- Two side members carry the sensor deck in the flooded nose of an underwater vehicle, standing out from its hull cap.
- Datum: the cap's flat face on the vehicle's axis; x runs forward, y up, u sideways.
- Cap: M6 threads at u = ±81, y = ±62.
- Deck: 120 mm wide and 10 mm thick, centred on y = 0, with M4 threads in its edges at x = 56, 126, 221 and 271.
- Outside each member, a foam block starts at x = 21, with its flat face 64 mm from the axis. Its M5 screws come inward at x = 76 and 186, y = ±30.
- Load on the pair: 19 kg centred at x = 170, at 2 g.
- Sea water; the deck carries a zinc anode that must protect any metal joined to it.
- 20 a year.

A plate with one flange does the job, so I laser-cut 4 mm 5052, which bends well and stands the sea, and fold it at a 5 mm inside radius. The flange turns outward, where its screws can be reached, and stays clear of the foam.

The pair carries 19 x 9.81 x 2 x 0.17 = 63 N m, or 32 N m each. Screws 124 mm apart take 256 N each. That bends the flange over 19 mm; with 40 mm of width sharing it, the stress is about 46 MPa.

The plate reaches x = 285 and tapers from 146 to 60 mm high, as the moment falls. It has two 30 mm openings. Every hole is symmetrical about the middle line, so one part serves both sides. Clinch nuts for the foam leave the outer face flat.

It is hard anodised first and drilled afterwards. The bare countersinks for the deck's screws then connect it to the zinc.

The model, in CadQuery:

```python
"""Nose cheek. X runs forward from the cap's flat face, Y up from the vehicle's axis, Z outward from the plate's inner face, which stands 60 mm from the axis."""

import math
import cadquery as cq

CLEARANCE = {3: 3.4, 4: 4.5, 5: 5.5, 6: 6.6, 8: 9, 10: 11}
SUNK_HEAD = {4: 8.96, 5: 11.2, 6: 13.44, 8: 17.92}  # ISO 10642
SUNK_BY = 0.15

NOSE_END = 590
CAP_TOP = 64
CHEEK_BOLT = (81, 62)
NOSE_FLAT = NOSE_END - CAP_TOP
CHEEK_U, CHEEK_T, CHEEK_BEND, CHEEK_HALF, CHEEK_FLANGE_H = 60, 4, 5, 73, 31
DECK_SCREWS = (255, 305, 400, 470)
FOAM_BOLTS = [(x, v) for x in (55, 165) for v in (30, -30)]
NOSE_FOAM = 505

CHEEK_START = CHEEK_BEND + CHEEK_T
CLINCH_M5_D = 6.4

NOSE_FOAM_NUTS = [(NOSE_FLAT - NOSE_FOAM + x, v) for x, v in FOAM_BOLTS]

t = CHEEK_T
r = CHEEK_BEND

# the upper edge, from the flange to the far end
upper = [(CHEEK_START, CHEEK_HALF), (60, CHEEK_HALF), (NOSE_FLAT - DECK_SCREWS[0] + 14, 30)]

plate = (
    cq.Workplane("XY")
    .polyline([(x, -y) for x, y in upper] + upper[::-1])
    .close()
    .extrude(t)
    .edges("|Z and (not <X)")
    .fillet(6)
    .copyWorkplane(cq.Workplane("XY", origin=(0, 0, t)))
    .pushPoints([(131, side * 32) for side in (1, -1)])
    .hole(30)
)


def bend_middle(radius):
    """The middle of an arc of the bend."""
    return (CHEEK_START - radius * math.sqrt(0.5), CHEEK_START - radius * math.sqrt(0.5))


flange = (
    cq.Workplane("XZ", origin=(0, CHEEK_HALF, 0))
    .moveTo(CHEEK_START, 0)
    .threePointArc(bend_middle(r + t), (0, CHEEK_START))
    .lineTo(0, CHEEK_FLANGE_H)
    .lineTo(t, CHEEK_FLANGE_H)
    .lineTo(t, CHEEK_START)
    .threePointArc(bend_middle(r), (CHEEK_START, t))
    .close()
    .extrude(2 * CHEEK_HALF)
)

result = (
    plate.union(flange)
    # flange bolts
    .copyWorkplane(cq.Workplane("YZ", origin=(t, 0, 0)))
    .pushPoints([(side * CHEEK_BOLT[1], CHEEK_BOLT[0] - CHEEK_U) for side in (1, -1)])
    .hole(CLEARANCE[6])
    # deck screws
    .copyWorkplane(cq.Workplane("XY", origin=(0, 0, t)))
    .pushPoints([(NOSE_FLAT - s, 0) for s in DECK_SCREWS])
    .cskHole(CLEARANCE[4], SUNK_HEAD[4] + 2 * SUNK_BY, 90)
    # clinch nuts for the foam
    .copyWorkplane(cq.Workplane("XY", origin=(0, 0, t)))
    .pushPoints(NOSE_FOAM_NUTS)
    .hole(CLINCH_M5_D)
)
```
